On top of our pool robot, this cover turns the pump's water up and rearward. It also keeps fingers from the propeller, which spins at 2,800 rpm with its top at z 232. The owner removes it by hand.

Datum: the pump's vertical axis, y toward the tail, z from the pool floor, in mm.

- It sits in an opening 92.5 wide, from y -45.3 to 40.3, with corners of about 28 radius, measured at z 265.5. The sides open upward by 1 degree.
- Below is a round flow guide, 67.2 across at z 254, with a bead 68.6 across at z 254.4 to 255. Its top face is at z 267.5. Flat ears reach x ±30 and y -38 to 34. A notch 6 wide crosses its top along x; filling it stops the guide from turning.

Flow is 10 m³/h. An 8.6 mm finger must stay out. Nothing may rise above z 330. Expect sun and chlorine. Yearly need: 40,000.

The outlet must pass 2.78 L/s yet stop an 8.6 mm finger. Five slots, each 8 mm wide, do both. Together they open 13 cm², so the water leaves at 2.1 m/s. They start behind the dome's crest and send the jet up and back. The bars between them are only about 2 mm thick but 6 mm deep, for stiffness and to guide the water.

I mould it in ASA for sunlight, with walls of 2 to 2.5 mm. The dome is crowned at 70 mm radius and tops out at z 299.5.

It rests on the flow guide. Two clips, each 22 mm wide, reach down beside the guide, and their windows snap over its bead. A slide in the mould forms each window. Two 5 mm keys drop into the guide's notch and lock it against turning. Two tabs, 0.3 mm clear of the ears, centre the hood along y.

The model, in build123d:

```python
"""Outlet hood. The pump's axis stands at x = 0, y = 88 here, so take 88 off each y to get the brief's; z is the same."""

import functools
import math
from build123d import *

WALL = 2.5
RIB = 2
DRAFT = 1
SLIGHT = 0.6
INSIDE_R = 1.5
FAR = 400  # beyond the robot
PUMP_Y = 88
COLLAR_D = 68
SHROUD_FOOT = 212
SHROUD_BORE = 64.8
EAR_HALF = 36
HOOD_BASE, HOOD_HALF, HOOD_FRONT, HOOD_REAR, HOOD_R = 270, 46, 43, 128, 28
DOME_Y, DOME_Z, DOME_HALF = 86, 263, 30  # the cross axis that the hood's dome arches over
DOME_ARCH = [39, 35, 34.5, 36.5]  # its reach from that axis, at even angles from foot to crest
DOME_CROWN, DOME_SHOULDER, DOME_CHEEK = 70, 9, 120  # the radii of its section
HOOD_FOOT = 261.5  # its skirt reaches through the frame, so that the gate's scar lies free below
HOOD_SKIRT = 249
HOOD_BEAD = 254
HOOD_CLIP = 22
CLIP_WINDOW = (15, 4.5)
OUTLET_STARTS, OUTLET_SILL, OUTLET_WIDE = (97, 93, 92, 93, 97), 272, 8  # 13 cm2 for 10 m3/h; a child's finger, 8.6 thick, stays out
OUTLET_BAR, OUTLET_DEEP = 2, 6
SIDES = (1, -1)
ON = (Align.CENTER, Align.CENTER, Align.MIN)
CUT = Mode.SUBTRACT
KEEP = Mode.INTERSECT


def lean(height, draft=DRAFT):
    return abs(height) * math.tan(math.radians(draft))


def oblong(half, front, back, x=0):
    return [(x + half, front), (x + half, back), (x - half, back), (x - half, front)]


def grown(points, by):
    """An anticlockwise outline with each side moved outward."""
    out, spots = [], [complex(*p) for p in points]
    for a, b, c in zip([spots[-1], *spots], spots, [*spots[1:], spots[0]]):
        u, v = (b - a) / abs(b - a), (c - b) / abs(c - b)
        way = (u + v) / (1 + (u * v.conjugate()).real)
        out.append((b.real + by * way.imag, b.imag - by * way.real))
    return out


def outline(points, radius=0, grow=0, least=0.4):
    """A face within the points, grown all round, with round corners that keep the least radius."""
    with BuildSketch() as sketch:
        Polygon(*grown(points, grow), align=None)
        if radius:
            for k, (a, b, c) in enumerate(zip([points[-1], *points], points, [*points[1:], points[0]])):
                convex = (Vector(b) - Vector(a)).cross(Vector(c) - Vector(b)).Z > 0
                fillet(sketch.vertices().sort_by_distance((*grown(points, grow)[k], 0))[0], max(radius + (grow if convex else -grow), least))
    return sketch.face()


def prism(points, z0, z1, radius=0, grow=0, draft=DRAFT, least=0.4):
    """The outline at z0, narrowing toward z1 by the draft."""
    ends = [Pos(0, 0, z) * outline(points, radius, grow - lean(z - z0, draft), least) for z in (z0, z1)]
    return Solid.make_loft([end.outer_wire() for end in ends], ruled=True)


def across(points, x0=-FAR / 2, x1=FAR / 2):
    """An outline seen from the side (y, z), run from x0 to x1."""
    return Solid.extrude(Face(Wire.make_polygon([(x0, *p) for p in points])), (x1 - x0, 0, 0))


def hood_seat(grow, z0, z1, draft=DRAFT):
    return prism(oblong(HOOD_HALF, HOOD_FRONT, HOOD_REAR), z0, z1, HOOD_R, grow, draft)


def shroud(z, inner=False):
    return (SHROUD_BORE if inner else COLLAR_D) / 2 - lean(z - SHROUD_FOOT, 0.55), z


def dome_section(reach, inset):
    """Across the hood's dome, from its axis out to reach: a crown that rolls over two round shoulders into full cheeks."""
    circles = [((0, reach - DOME_CROWN), DOME_CROWN), *(((side * (DOME_HALF - DOME_CHEEK), 0), DOME_CHEEK) for side in SIDES)]
    with BuildSketch() as section:
        with Locations((0, 1)):
            Rectangle(FAR, FAR, align=ON[1:])
        for centre, radius in circles:
            with Locations(centre):
                Circle(radius - inset, mode=KEEP)
        fillet(section.vertices().group_by(Axis.Y)[-1], DOME_SHOULDER - inset)
    return section.face()


@functools.cache
def hood_dome(inset=0.0):
    """Its sections stand in a fan about a cross axis."""
    arch = [*DOME_ARCH, *DOME_ARCH[-2::-1]]
    with BuildPart() as dome:
        loft([Location((0, DOME_Y, DOME_Z), (k * 180 / (len(arch) - 1), 0, 0)) * dome_section(reach, inset) for k, reach in enumerate(arch)])
    return dome.part


def clip_window(x0, x1):
    return across(oblong(CLIP_WINDOW[0] / 2, HOOD_BEAD, HOOD_BEAD + CLIP_WINDOW[1], PUMP_Y), x0, x1)


under, inside, crest, pitch = HOOD_BASE - WALL, shroud(HOOD_BEAD)[0] + 0.15, DOME_Z + DOME_ARCH[-1] + 0.5, OUTLET_WIDE + OUTLET_BAR
with BuildPart() as vanes:  # under the bars of the outlet
    with GridLocations(pitch, 0, len(OUTLET_STARTS) - 1, 1):
        add(prism(oblong(OUTLET_BAR / 2 - 0.1, DOME_Y, HOOD_REAR), crest, under + 0.5, draft=SLIGHT))
    add(hood_dome(RIB / 2) - hood_dome(OUTLET_DEEP), mode=KEEP)
with BuildPart() as room:
    add(hood_seat(-RIB, HOOD_FOOT, under))
    fillet(room.faces().sort_by(Axis.Z)[-1].edges(), INSIDE_R)
    add(hood_dome(RIB))
with BuildPart() as hood:
    add(hood_seat(0, HOOD_FOOT, HOOD_BASE))
    fillet(hood.faces().sort_by(Axis.Z)[-1].edges(), 1.5)
    add(hood_dome())
    fillet(hood.edges(Select.NEW), INSIDE_R)
    add(room.part, mode=CUT)
    with Locations((0, PUMP_Y)):  # two clips for the flow guide's bead, and two keys that lock it
        with PolarLocations(0, 2):
            add(prism(oblong(0.95, -HOOD_CLIP / 2, HOOD_CLIP / 2, inside + 0.8), under, HOOD_SKIRT, draft=SLIGHT))
            add(prism(oblong(1.2, -2.5, 2.5, inside - 0.6), under, under - 3, draft=3))
    with Locations((0, DOME_Y)):  # two tabs that centre it on the guide's ears
        with PolarLocations(0, 2):
            add(prism(oblong(HOOD_CLIP / 4, EAR_HALF + 0.3, EAR_HALF + 1.9), under, HOOD_FOOT))
    add(clip_window(-HOOD_HALF, HOOD_HALF), mode=CUT)
    for k, start in enumerate(OUTLET_STARTS, -(len(OUTLET_STARTS) // 2)):  # the outlet, behind the crest
        add(prism(oblong(OUTLET_WIDE / 2, start, HOOD_REAR, k * pitch), crest, OUTLET_SILL, 1.5, draft=SLIGHT), mode=CUT)
    add(vanes.part)

result = hood.part
```
